The outer half of a drone's arm folds down on a pivot. This piece ends the outer tube and carries the pivot and the stop faces; 3,600 a year.

Datum: tube axis and joint plane, x outward.
- Tube: 40 mm outside, 38 mm inside, starting at x 18, with a 4 mm hole in its top at x 28 for clocking.
- Pivot: M6, at x 0, 33 mm below the axis, in two bushes of 10 mm with 2 mm flanges. The fork's faces are 34 mm apart.
- The fixed half offers a flat face at x 0 above the axis. Below that, a rubber seal of 29 to 32.6 mm, centred 3 mm under the axis, needs a flat face at x 2.
- An 11 mm loom of leads passes through and slides as the arm folds.
- Fold stop at 88°, on a flat 24.6 mm below the fixed tube's axis, from x -15 to 0 and 13 mm wide.
- Lift gives 62 N m about the pivot. The piece swings in a channel 40.6 mm wide.

Lift should shut this joint, so the butt pad goes as high as the 40 mm head allows, from 14.5 mm above the axis to its top. That is about 50 mm over the pivot, and 62 N m become 1.24 kN on pad and pivot.

The pivot's share pulls on a lug hanging under the head. A 4 mm web and a slanted strut behind it form a triangle, which carries the pull without a solid block that would cast badly. The lug is 30 mm wide, so two 2 mm flanges fill the fork.

A 37.8 mm spigot reaches 45 mm into the tube and is bonded there; a pin hole at x 28 clocks it.

The rest of the front face stands back 2 mm for the seal. The leads pass a 24 mm mouth rounded to 1.5 mm on both sides, so they slide over no edge. A heel on the lug makes the 88° stop.

A380 die casting gives all this in one piece at 3,600 a year; only pin and bush holes are drilled.

The part in OpenSCAD (millimetres):

```openscad
// Outer knuckle.

$fn = 96;
eps = 0.01;

PIVOT_DROP = 33;
FOLD = 88;
TUBE_D = 40;
OUTER_WALL = 1;
BELLY = 24.6;
HEEL = [14.5, 6];        // the lug's heel (length, half width) stops the fold on a flat under the socket
BUNG_Z = -3;
HEAD_FACE = 2;
HEAD_WALL = 4;
HEAD_END = 18;
BUTT_FROM = 14.5;        // the outer knuckle butts on a pad above the bung
SPIGOT_D = TUBE_D - 2 * OUTER_WALL - 0.2;    // bonded into the outer tube
SPIGOT_END = 63;
SPIGOT_BORE = [33, 34.6];
MOUTH_D = 24;            // the leads slide through it as the arm folds
MOUTH_ROUND = 1.5;
ARM_PIN_AT = 28;         // clocks the outer tube and backs up its bond; it ends in a rib, out of the leads' way
ARM_PIN = 4;
LUG_R = 8;
LUG_HALF = 15;
LUG_TOP = -11;
PIVOT_BUSH = 10;
DRAFT = 1;

// The point of the outer knuckle that comes to lie here when the arm is folded.
function unfolded(x, z) = [
    x * cos(FOLD) - (z + PIVOT_DROP) * sin(FOLD),
    x * sin(FOLD) + (z + PIVOT_DROP) * cos(FOLD) - PIVOT_DROP
];

// Where the line from a to b leaves the round of the lug.
function leaves_lug(a, b) =
    let (way = (b - a) / norm(b - a),
         from = a + [0, PIVOT_DROP],
         along = from * way)
    a + way * (sqrt(along * along - from * from + LUG_R * LUG_R) - along);

// Extrudes a convex outline both ways with draft.
module drafted(half) {
    hull() {
        linear_extrude(eps, center = true) children();
        linear_extrude(2 * half, center = true)
            offset(delta = -half * tan(DRAFT)) children();
    }
}

// A convex gap in the lug, which widens both ways with the draft.
module drafted_gap(points) {
    h = LUG_HALF + 2 * eps;
    for (side = [0, 1])
        mirror([0, 0, side])
            hull()
                for (p = points)
                    translate([p[0], p[1], -eps])
                        cylinder(h = h, r1 = 0, r2 = h * tan(DRAFT));
}

// The web under the head and the strut behind it, down to the pivot.
module web_and_strut() {
    web_front = HEAD_FACE + 0.4;
    web_back = HEAD_FACE + 4.4;
    strut_front = HEAD_END - 4.4;
    strut_back = HEAD_END - 0.4;
    knee_in = [strut_front, -21];
    knee_out = [strut_back, -22];
    over = LUG_TOP + 1;

    front_foot = leaves_lug([web_front, -30], [web_front, LUG_TOP]);
    back_foot = leaves_lug([web_back, -30], [web_back, LUG_TOP]);
    strut_in = leaves_lug([3, -35], knee_in);
    strut_out = leaves_lug([5.5, -38.3], knee_out);

    difference() {
        linear_extrude(2 * LUG_HALF, center = true)
            polygon([[0, -PIVOT_DROP], front_foot, [web_front, LUG_TOP],
                     [strut_back, LUG_TOP], knee_out, strut_out]);
        // between web and strut
        drafted_gap([back_foot, [web_back, over], [strut_front, over], knee_in, strut_in]);
        // in front of the web
        drafted_gap([front_foot, [web_front, over], [web_front - 1, over]]);
        // behind and under the strut
        drafted_gap([knee_out, [strut_back, over], [strut_back + 1, over]]);
        drafted_gap([strut_out, knee_out, knee_out - [0, 1]]);
    }
}

module lug() {
    rotate([90, 0, 0]) {
        drafted(LUG_HALF)
            translate([0, -PIVOT_DROP]) circle(LUG_R);
        web_and_strut();
        drafted(HEEL[1])
            polygon([unfolded(-2, -BELLY), unfolded(-HEEL[0], -BELLY),
                     unfolded(-HEEL[0], -BELLY - 3), unfolded(-4, -PIVOT_DROP - 4)]);
    }
}

// The room in the outer knuckle: a mouth that is rounded on both sides, and a bore with a rib for the arm pin.
module lead_way() {
    front = HEAD_FACE;
    back = HEAD_FACE + HEAD_WALL;
    r = MOUTH_D / 2;
    e = MOUTH_ROUND;

    difference() {
        translate([back, 0, 0])
            rotate([0, 90, 0])
                cylinder(h = SPIGOT_END - back + eps, d1 = SPIGOT_BORE[0], d2 = SPIGOT_BORE[1]);
        translate([back - eps, 0, SPIGOT_D / 2 - 1.4])
            rotate([0, 90, 0])
                cylinder(h = ARM_PIN_AT + 6 - back + eps, d1 = 9, d2 = 7.6);
    }
    translate([0, 0, BUNG_Z])
        rotate([0, 90, 0])
            rotate_extrude()
                polygon(concat(
                    [[0, front - eps], [0, back + eps], [r, back + eps]],
                    [for (a = [0 : 7.5 : 90]) [r + e - e * sin(a), back - e + e * cos(a)]],
                    [for (a = [90 : 7.5 : 180]) [r + e - e * sin(a), front + e + e * cos(a)]],
                    [[r + e, front - eps]]
                ));
}

// A plug for the outer tube.
module plug() {
    difference() {
        rotate([0, 90, 0])
            rotate_extrude()
                polygon([[0, 0], [TUBE_D / 2, 0], [TUBE_D / 2, HEAD_END],
                         [SPIGOT_D / 2, HEAD_END], [SPIGOT_D / 2, SPIGOT_END - 1],
                         [SPIGOT_D / 2 - 0.5, SPIGOT_END], [0, SPIGOT_END]]);
        rotate([90, 0, 0])
            linear_extrude(2 * TUBE_D, center = true)
                polygon([[-1, -TUBE_D], [HEAD_FACE, -TUBE_D], [HEAD_FACE, BUTT_FROM - 0.5],
                         [0, BUTT_FROM], [-1, BUTT_FROM]]);
    }
}

// A plug for the outer tube, with the lug hung under it on a strut.
difference() {
    union() {
        plug();
        lug();
    }
    lead_way();
    translate([ARM_PIN_AT, 0, 0])
        cylinder(h = TUBE_D, d = ARM_PIN);
    translate([0, 0, -PIVOT_DROP])
        rotate([90, 0, 0])
            cylinder(h = 2 * (LUG_HALF + eps), d = PIVOT_BUSH, center = true);
}
```
